A plastic bucket seat needs a pad for flights of a quarter of an hour. The datum is the middle of the plate under the seat. The pan is flat from 200 mm in front of it to 160 mm behind, and at least 345 mm wide at the rear, more toward the front. M8 button heads with 16 mm washers stand up at 140 mm to each side, 135 mm in front. At 140 mm to each side and 125 mm behind sit the lap belt's brackets, each covering 127 to 162 mm sideways and 29 mm before and behind its bolt. All of these must stay reachable with the pad glued down. The occupant weighs up to 150 kg. Three a year.

Short flights ask for a simple pad, so it is a flat piece of foam, 25 mm thick, laser-cut with no tool.

The blank is 330 × 340 mm with 30 mm corners. It sits 17 mm forward of the datum and so covers from 187 mm in front to 153 mm behind, just short of the curve at the hip.

The metal parts settle the rest of the outline. At each front bolt a 36 mm wide notch runs in from the side and ends round the bolt, leaving 10 mm about the washer for a hex key. At the rear both corners are cut away from 115 mm outward. That frees the brackets and gives the belt room to rise without rubbing the foam. A tongue 230 mm wide remains between them under the passenger's seat bones.

The model, in FreeCAD:

```python
"""Seat cushion, drawn about the middle of its underside, which lies 17 mm forward of the datum."""

import math
import FreeCAD as App
import Part
from FreeCAD import Vector

SEAT_BOLTS = [(x, y) for y in (-135, 125) for x in (-140, 140)]  # from the datum, y toward the seat's back
CUSHION_T = 25
SEAT_CUSHION = (330, 340)
CUSHION_Y = (SEAT_BOLTS[0][1] + SEAT_BOLTS[-1][1]) / 2 - 12


def rounded_block(x, y, length, width, radius):
    """Block of the cushion's thickness, centred on x, y, with its upright edges rounded."""
    block = Part.makeBox(length, width, CUSHION_T, Vector(x - length / 2, y - width / 2, 0))
    return block.makeFillet(radius, [e for e in block.Edges if e.BoundBox.ZLength > CUSHION_T / 2])


def slot_block(x, y, separation, width):
    """Slot of the cushion's thickness, centred on x, y and lying along x."""
    r = width / 2
    left, right = x - separation / 2, x + separation / 2
    outline = Part.Wire([
        Part.LineSegment(Vector(left, y - r, 0), Vector(right, y - r, 0)).toShape(),
        Part.Arc(Vector(right, y - r, 0), Vector(right + r, y, 0), Vector(right, y + r, 0)).toShape(),
        Part.LineSegment(Vector(right, y + r, 0), Vector(left, y + r, 0)).toShape(),
        Part.Arc(Vector(left, y + r, 0), Vector(left - r, y, 0), Vector(left, y - r, 0)).toShape(),
    ])
    return Part.Face(outline).extrude(Vector(0, 0, CUSHION_T))


cushion = rounded_block(0, 0, *SEAT_CUSHION, 30)
for x, y in SEAT_BOLTS[:2]:
    cushion = cushion.cut(slot_block(x + math.copysign(20, x), y - CUSHION_Y, 40, 36))
for x, y in SEAT_BOLTS[2:]:
    # room for the lap belt
    cushion = cushion.cut(rounded_block(x + math.copysign(25, x), y - CUSHION_Y + 25, 100, 110, 15))

result = cushion.removeSplitter()
Part.show(result)
```
